A brass valve is pushed through an oven's front panel from behind and needs a nut to hold it there. 500 a year.

The valve's neck is threaded M12 x 1 and stands 13 mm in front of its shoulder. The panel is painted aluminium, 1.5 mm thick, with a 12.4 mm hole. In front of your nut a packing nut, 16 mm across flats, screws onto the same neck. Its skirt begins 5.5 mm from the shoulder, and it moves toward the panel as the packing wears, so leave it some travel.

The nut must keep the valve from turning when the knob is closed with 0.3 N m. Service staff work from the front, with few tools.

Between the panel's face at 1.5 mm and the packing nut's skirt at 5.5 mm there are 4 mm. A standard M12 nut is far too thick, so this one is made specially.

I make it 3 mm thick. That gives three turns of the 1 mm thread, enough for a clamp that only resists 0.3 N m, and leaves the packing nut 1 mm to follow its packing.

It is 16 mm across flats, like the packing nut, so one spanner size serves both. Outside the 12.4 mm hole a ring about 1.6 mm wide bears on the panel.

The nut is drilled, threaded and parted from C360 hexagon bar. The bar supplies the flats, and turning only adds the chamfers, which also keep the corners off the paint.

CAD program (FreeCAD, mm):

```python
"""Vent panel nut."""

import math
import FreeCAD as App
import Part
from FreeCAD import Vector

HEX_FACE, HEX_SLOPE = 0.98, math.tan(math.radians(30))  # a hexagon's chamfer starts at this share of its flats
PANEL_NUT_T = 3

BONNET = 12
BONNET_NUT = 16  # across flats


def hexagon(flats, z0, z1):
    """A length of hexagon bar, chamfered at both ends, with its corners on x."""
    face, length = HEX_FACE * flats / 2, z1 - z0
    wide = face + length / HEX_SLOPE
    radius = flats / 2 / math.cos(math.radians(30))
    corners = [Vector(radius * math.cos(math.radians(60 * i)), radius * math.sin(math.radians(60 * i)), z0)
               for i in range(6)]
    bar = Part.Face(Part.makePolygon(corners + corners[:1])).extrude(Vector(0, 0, length))
    bar = bar.common(Part.makeCone(face, wide, length, Vector(0, 0, z0)))
    return bar.common(Part.makeCone(wide, face, length, Vector(0, 0, z0)))


nut = hexagon(BONNET_NUT, 0, PANEL_NUT_T)
nut = nut.cut(Part.makeCylinder(BONNET / 2, PANEL_NUT_T))

result = nut
Part.show(result)
```
